- 20,000 a year, two to a skateboard.
- The pin holds the stack of steering parts on a truck's baseplate and takes the pull of the nut that sets their stiffness.
- Datum: the face under the pin's head. From there: 15.5 mm of aluminium with a 9.6 mm hole, then washers, elastic bushings and the axle carrier's ring, up to the nut's seat at 46 mm.
- Nut: 3/8-24 UNF, 7.1 mm high, turned from the road side. Nobody can reach the head to hold it.
- Room for the head: a pocket 16 mm wide and at least 10 mm deep.
- Load: 1.45 kN sideways at the ring's middle, 31.75 mm from the datum.
- Outdoors, in the wet.

Bending settles the strength. The sideways load acts 16.25 mm beyond the aluminium, so the 9.53 mm shank sees 23.6 N m, or 278 MPa. Cold headed 23MnB4, hardened afterwards, carries that and suits a headed pin made in quantity. Zinc plating keeps off rust.

The head cannot be held with a spanner, so a knurl under it stops the pin from turning. Its crests are 10 mm across and cut into the 9.6 mm hole over 15 of the 15.5 mm available. The shank beyond slips through.

The 14 mm head is 4.5 mm high and clears its pocket by 1 mm a side. Its outer edge is rounded 2 mm. At 54 mm long the pin stands 0.9 mm past the nut, so the locking ring grips full thread. A 0.6 mm chamfer starts the nut.

The part in FreeCAD (millimetres):

```python
"""Kingpin."""

import math

import FreeCAD as App
import Part
from FreeCAD import Vector

KINGPIN_D = 9.53
KINGPIN_L = 54
KNURL_D = 9.7
KNURL_L = 15
KINGPIN_HEAD_D = 14
KINGPIN_HEAD_H = 4.5
KINGPIN_HEAD_R = 2
CHAMFER = 0.6

# The knurl under the head is drawn plain, halfway up its teeth, whose crests are 10 across
outline = Part.makePolygon([
    Vector(KINGPIN_HEAD_D / 2, 0, -KINGPIN_HEAD_H + KINGPIN_HEAD_R),
    Vector(KINGPIN_HEAD_D / 2, 0, 0),
    Vector(KNURL_D / 2, 0, 0),
    Vector(KNURL_D / 2, 0, KNURL_L),
    Vector(KINGPIN_D / 2, 0, KNURL_L + 0.5),
    Vector(KINGPIN_D / 2, 0, KINGPIN_L - CHAMFER),
    Vector(KINGPIN_D / 2 - CHAMFER, 0, KINGPIN_L),
    Vector(0, 0, KINGPIN_L),
    Vector(0, 0, -KINGPIN_HEAD_H),
    Vector(KINGPIN_HEAD_D / 2 - KINGPIN_HEAD_R, 0, -KINGPIN_HEAD_H),
])

# Rounded rim of the head
center = Vector(KINGPIN_HEAD_D / 2 - KINGPIN_HEAD_R, 0, -KINGPIN_HEAD_H + KINGPIN_HEAD_R)
d = KINGPIN_HEAD_R * math.sqrt(0.5)
rim = Part.Arc(
    center + Vector(0, 0, -KINGPIN_HEAD_R),
    center + Vector(d, 0, -d),
    center + Vector(KINGPIN_HEAD_R, 0, 0),
).toShape()

profile = Part.Face(Part.Wire(outline.Edges + [rim]))
pin = profile.revolve(Vector(0, 0, 0), Vector(0, 0, 1), 360)

result = pin
Part.show(result)
```
